- Keeps hands out of the flat quarter curve in which a conveyor's empty belt runs through the base.
- Datum: column axis, start of the curve at 0°, underside of the base z = 0.
- Above: a spiral guard, 887.5 mm outside radius. Its lower edge falls evenly from z = 431 at 0° to 254 at 90° (711 mm a turn). M8 screws at -0.6°, 44.4° and 89.4°, at z = 447, 359 and 270.
- Below: a base ring, top at z = 76.2.
- A flat frame plate crosses the guard's circle at 0°, its inner face 885.2 mm from the axis. Before 0° it reaches down to the base. Beyond, it tapers from z = 156-422 to z = 271-327 at 317 mm.
- A 30 mm pivot tube, parallel to the 0° radius, pokes out 289 mm beyond it at z = 299.5.
- Must come off with plate and tube in place.
- No load but knocks; cardboard dust. 400 a year.

A cover that only has to close a gap can be thin: 1.52 mm S235, laser-cut flat and rolled to 887.5 mm inside radius, so that it lies on the guard's outer face.

It spans 92°, starting 2° before the curve to reach the first screw. The top edge falls 711 mm a turn, as the guard does, and laps it by 30 mm. Three 9 mm holes in the lap use the guard's own M8 screws. The bottom edge is level and stays 0.5 mm above the ring.

At the start the frame plate crosses the apron's circle. There I cut away everything below z = 426 and keep only a strip about 35 mm high for the first screw. The cut-out follows the plate's taper until the plate lies wholly outside the apron, 100 mm on.

The pivot tube gets a slot 34 mm high, 2 mm clear above and below. It is open at the starting edge, so the apron slides off past the tube.

By itself this slot does not keep hands out. Between the cut-out and the tube it is open, 34 mm high and about 175 mm long, and the frame plate in front of it stands up to 40 mm off the apron. The apron can't close it and still slide off, so I ask the frame plate's designer for a strip behind the slot: 60 mm high, 4.76 mm thick and 276 mm long, its middle at z = 299.5, rolled to 885 mm outside radius. It starts at 0°, is welded to the plate's inner face over its first 50 mm, where the cut-out leaves room, and ends 2 mm short of the tube. It laps the slot by 13 mm above and below and lies 2.5 mm inside the apron, which still slides off. I release the apron only together with that strip.

CAD program (CadQuery, mm):

```python
"""Curve apron. It closes the side of the flat curve from the guard down to the ring, and slides off past the corner plate's ear and the tension bar's pivot.
Here x points to the apron's starting edge, 2 degrees before the curve, and z = 0 lies 575.3 above the underside of the base."""

from math import asin, cos, degrees, pi, radians, sin, tan
import cadquery as cq

GA16 = 1.52
GA12 = 2.66
PLATE_10 = 9.53
CLEAR = {6: 6.6, 8: 9, 10: 11, 12: 13.5, 14: 14.5, 16: 18}
BELT_R, RISE, STATIONS, STATION_ANGLE = 650, 711, 34, 45
INFEED_Z, DISCHARGE_Z = 355, 3454
STATION_DROP = RISE * STATION_ANGLE / 360
RAMP_RISE = (DISCHARGE_Z - INFEED_Z - STATIONS * STATION_DROP) / 2
GUARD_R = 887.5
GUARD_BELOW = 140
GUARD_SCREW_Z, SEAM_SCREW_Y = (-72, -124), 10
CHAIN_PITCH = 19.05
TEETH = 22
WRAP_R = TEETH * CHAIN_PITCH / (2 * pi)
DECK_Z = 33
SHAFT_DROP = DECK_Z + WRAP_R
RAIL_BOTTOM = -59
BASE_SLOPE = radians(5.5)
DIP_R = 1000
BASE_H = 76.2
RING_R = 915
PAN_PLAY = 2
APRON_LEAD, APRON_LAP, APRON_EAR_Y = 2, 30, -100  # degrees that the apron starts before the flat curve, its lap on the guard, and where it passes behind the corner plate
HEAD_Y = 812
RETURN_Y = HEAD_Y + WRAP_R
CHANNEL_Z = (480, 2466, 3239)
RUNG_Y = RETURN_Y + RAIL_BOTTOM - PLATE_10
PIVOT_EAR = 28
LID_SLOPE = 4
LID_FRONT_Y = 40
BAR_SET = 4.2
TENSION_WHEEL_AT = (1100, -51)
PIVOT_TUBE_D = 30
SIDES = (-1, 1)

BASE_SPAN = (HEAD_Y - (DIP_R - WRAP_R) * sin(BASE_SLOPE)) / cos(BASE_SLOPE)
WHEEL_RISE = BASE_SPAN * sin(BASE_SLOPE) + (DIP_R - WRAP_R) * (1 - cos(BASE_SLOPE))
TENSION_WHEEL = cq.Location((-BELT_R, HEAD_Y, INFEED_Z - SHAFT_DROP + WHEEL_RISE))
TENSION_BAR = (
    TENSION_WHEEL
    * cq.Location((0, 0, 0), (1, 0, 0), BAR_SET)
    * cq.Location((0, -TENSION_WHEEL_AT[0], -TENSION_WHEEL_AT[1]))
)
APRON_ANGLE = 90 + APRON_LEAD
APRON_STATION = STATIONS - APRON_ANGLE / STATION_ANGLE
APRON_TURN = 180 + APRON_STATION * STATION_ANGLE
APRON_Z = DISCHARGE_Z - RAMP_RISE - APRON_STATION * STATION_DROP
LOWER_BELT_Z = INFEED_Z - 2 * SHAFT_DROP
LID_BACK_Y = RUNG_Y - GA12
CORNER_TOP = CHANNEL_Z[0] - 2


def lid_z(y):
    """The top edge of the corner plates, which slopes under the helix."""
    return CORNER_TOP - (LID_BACK_Y - y) * tan(radians(LID_SLOPE))


def section(u0, u1, v0, v1):
    """A rectangle in (r, z)."""
    return cq.Workplane("XZ").moveTo(u0, v0).rect(u1 - u0, v1 - v0, centered=False)


def turned(u0, u1, v0, v1, angle):
    """Revolves a rectangle in (r, z) about z."""
    return section(u0, u1, v0, v1).revolve(angle, (0, 0, 0), (0, 1, 0))


def rolled_band(r, t, bottom, top, floor, angle, pitch=RISE):
    """A strip rolled to radius r that falls by the pitch in a turn, cut level at the floor."""
    fall, past = pitch / 360, 9
    path = cq.Wire.makeHelix(pitch, (angle + 2 * past) * fall, r, lefthand=True)
    helix = (
        section(r - 5, r + t + 5, bottom, top)
        .sweep(path, isFrenet=True)
        .rotate((0, 0, 0), (0, 0, 1), angle + past)
        .translate((0, 0, -(angle + past) * fall))
    )
    return turned(r, r + t, floor, top + 10, angle).intersect(helix)


(_, y, z), r = TENSION_BAR.toTuple()[0], PIVOT_TUBE_D / 2 + PAN_PLAY
chin, top, share = LOWER_BELT_Z - PAN_PLAY, lid_z(LID_FRONT_Y) + PAN_PLAY, APRON_EAR_Y / (y - PIVOT_EAR)
ear = [(LID_FRONT_Y, top), (LID_FRONT_Y, 0), (-2 * PAN_PLAY, 0), (-2 * PAN_PLAY, chin),
       *[(APRON_EAR_Y, root + (z + s * PIVOT_EAR - root) * share) for s, root in zip(SIDES, (chin, top))], (0, top)]

apron = rolled_band(GUARD_R, GA16, -APRON_Z, APRON_LAP - GUARD_BELOW, BASE_H + 0.5 - APRON_Z, APRON_ANGLE)

ear_cut = (
    cq.Workplane("YZ")
    .polyline(ear)
    .close()
    .extrude(-RING_R)
    .rotate((0, 0, 0), (0, 0, 1), -APRON_TURN)
    .translate((0, 0, -APRON_Z))
)
apron = apron.cut(ear_cut)

# open at the starting edge; it needs a strip on the corner plate to close it from behind, up to the pivot tube
pivot_slot = turned(BELT_R, RING_R, z - r - APRON_Z, z + r - APRON_Z, APRON_LEAD + degrees(asin((r - y) / GUARD_R)))
apron = apron.cut(pivot_slot)

# the last three of the lower row also hold the apron
screw_hole = (
    cq.Workplane("YZ", origin=(GUARD_R - 10, 0, 0))
    .moveTo(-SEAM_SCREW_Y, GUARD_SCREW_Z[1])
    .circle(CLEAR[8] / 2)
    .extrude(20)
)
for k in range(3):
    angle = APRON_LEAD + k * STATION_ANGLE
    apron = apron.cut(screw_hole.rotate((0, 0, 0), (0, 0, 1), angle).translate((0, 0, -angle * RISE / 360)))

result = apron
```
